Job: line up a gearbox's mounting plate with the bearing cover in front of it, while the bolts go in.

Datum is the floor of a recess in the cover, 330 mm in diameter and 10 mm deep. The plate lies flat on the cover, is 76 mm thick and has a 330 mm bore right through. From the far side, the gearbox's own spigot, 329.94 mm across, enters that bore by 12 mm. A 105 mm shaft turns in the middle.

Until the bolts are tight, the part carries gearbox and plate, about 8 kN. Afterwards the bolted faces take all loads. It must never hold those faces apart. The space is dry and enclosed, and the shop's lathe swings 348 mm. Make two a year.

Both bores are 330 mm, so one plain ring can centre the two plates, and neither needs a spigot machined on it. I turn it to 329.92 mm, which slides in with 0.08 mm on the diameter.

The room from the recess floor to the gearbox spigot is 10 + 76 − 12 = 74 mm. The ring is 73.5 mm long, so 0.5 mm stays free and the bolted faces always close.

Only about 7.5 mm of full diameter bears in the cover's recess, after the chamfers. There the 8 kN gives 8,000 / (330 × 7.5) = 3 MPa, so S355 is ample. A 10 mm wall leaves a 310 mm bore, far from the shaft.

It is turned from tube, within the lathe's swing, and faced to length. Outer chamfers of 1.5 mm lead it into both bores.

The part in CadQuery (millimetres):

```python
"""Centring sleeve."""

import cadquery as cq

MOUNT_T = 76
MOUNT_BORE, MOUNT_RECESS, MOUNT_SPIGOT, CENTRING_WALL = 330, 10, 12, 10
CENTRING_LEN = MOUNT_RECESS + MOUNT_T - MOUNT_SPIGOT - 0.5
CENTRING_OUTSIDE = MOUNT_BORE - 0.08
CENTRING_INSIDE = MOUNT_BORE - 2 * CENTRING_WALL

sleeve = (
    cq.Workplane("XY")
    .circle(CENTRING_OUTSIDE / 2)
    .extrude(CENTRING_LEN)
    .edges("%CIRCLE")
    .chamfer(1.5)
    .faces(">Z")
    .workplane()
    .hole(CENTRING_INSIDE)
    .edges(cq.selectors.RadiusNthSelector(0))
    .chamfer(1)
)

result = sleeve
```
